Behind a servo motor's rotor sits an encoder that counts turns with magnetic switches. The rotor's ten strong magnets could disturb them, so their stray field has to be led aside.

Measured from the motor's axis:
- The part lies between a flat bracket platform, 34 mm across, and the encoder frame's foot, 32.6 mm across.
- A boss 19 mm across stands up through the middle.
- Three M2 screws pass at radius 13.7 mm, at 90°, 215° and 325°, and clamp the pile.
- The axial room is 1 mm at most. Thickness must be even, because the encoder's optical gap builds on it.
- About 98 °C, inside a sealed housing.
- 100,000 needed each year.

Only a magnetic material leads the field aside; aluminium or plastic would let it through. Low-carbon DC01 sheet is soft magnetically, cheap and even in thickness. It is pierced and blanked in one tool, then zinc plated.

A thickness of 0.5 mm uses half the room. Whether it screens enough has to be tested with the motor running; the room allows a thicker sheet, but this opens the optical gap by as much as it adds, up to 0.5 mm, so the hub that carries the encoder's disc on the shaft must then be made longer by the same amount.

The disc matches the encoder's foot at 32.6 mm, so it covers everything behind it except the boss. The 19.3 mm bore leaves 0.15 mm all round, as little open area as assembly allows, and lets the boss and not this plate centre the encoder. Three 2.4 mm holes clear the screws. Their uneven spacing comes from the encoder, and the plate, being symmetrical about the 90° line, can lie either face up.

CAD program (CadQuery, mm):

```python
"""Encoder shield. Steel between the rotor's field and the turn counter."""

import math
import cadquery as cq

M2_CLEAR = 2.4
BOSS_D = 19
SHIELD_T, SHIELD_BORE = 0.5, BOSS_D + 0.3
ENCODER_D = 32.6
POST_R = 13.7
POST_ANGLES = (90, 215, 325)


def polar(r, angle):
    return r * math.cos(math.radians(angle)), r * math.sin(math.radians(angle))


POSTS = [polar(POST_R, a) for a in POST_ANGLES]

result = (
    cq.Workplane("XY")
    .circle(ENCODER_D / 2)
    .circle(SHIELD_BORE / 2)
    .pushPoints(POSTS)
    .circle(M2_CLEAR / 2)
    .extrude(SHIELD_T)
)
```
